A gripper is held on its wrist shaft by a small part that presses on a flat of the shaft. The flat is 6.6 mm wide and lies in a notch 16 mm high, whose ends must catch the part so that the gripper can't fall off. Around it, an aluminium block 36 mm wide has a recess 16.2 mm high and 15.5 mm deep, which runs across its whole width and is open at both sides; the recess's floor is 0.5 mm behind the flat and has M5 threads 12 mm to each side of the shaft's axis. The wrist twists the joint with 0.9 N m, and a stuck workpiece may pull along the shaft with 202 N. Make it for 400 grippers a year.

The part works as a short beam: two screws pull at its ends, and the shaft's flat supports it in the middle. It is laser cut from 6 mm S235, drilled, and zinc plated.

Its height of 15.6 mm fits the 16 mm notch with 0.2 mm at each end. The notch itself therefore carries the 202 N, and friction isn't needed for it. Its length fills the 36 mm recess, and two 5.5 mm holes lie 12 mm from the middle.

With 2 kN in each screw, the bending at the flat's edge is 2,000 × 0.0087 = 17.4 N m, or 186 MPa in the 15.6 × 6 mm section. Mild steel takes this, but hardly more, so the screws must be tightened with restraint, to 0.2 × 2,000 × 0.005 = 2 N m. The 5 to 6 N m that is usual for M5 would bend the bar for good. The 4 kN on a flat 6.6 mm wide resists about 13 N m before the shaft could turn, far above 0.9 N m.

CAD program (FreeCAD, mm):

```python
"""Clamp bar, lying flat: x runs across the shaft, y along it, and the face at z = 0 bears on the shaft's flat."""

import FreeCAD as App
import Part
from FreeCAD import Vector

CLEAR = {3: 3.4, 4: 4.5, 5: 5.5, 6: 6.6, 8: 9, 12: 12.5, 16: 17}
notch_z = (-46, -30)
clamp_block_w = 36
clamp_screw_x = 12
clamp_bar_t = 6

length = notch_z[1] - notch_z[0] - 0.4
bar = Part.makeBox(clamp_block_w, length, clamp_bar_t, Vector(-clamp_block_w / 2, -length / 2, 0))
upright = [e for e in bar.Edges if e.BoundBox.ZLength > clamp_bar_t / 2]
bar = bar.makeFillet(2, upright)

for x in (-clamp_screw_x, clamp_screw_x):
    bar = bar.cut(Part.makeCylinder(CLEAR[5] / 2, clamp_bar_t, Vector(x, 0, 0)))

result = bar
Part.show(result)
```
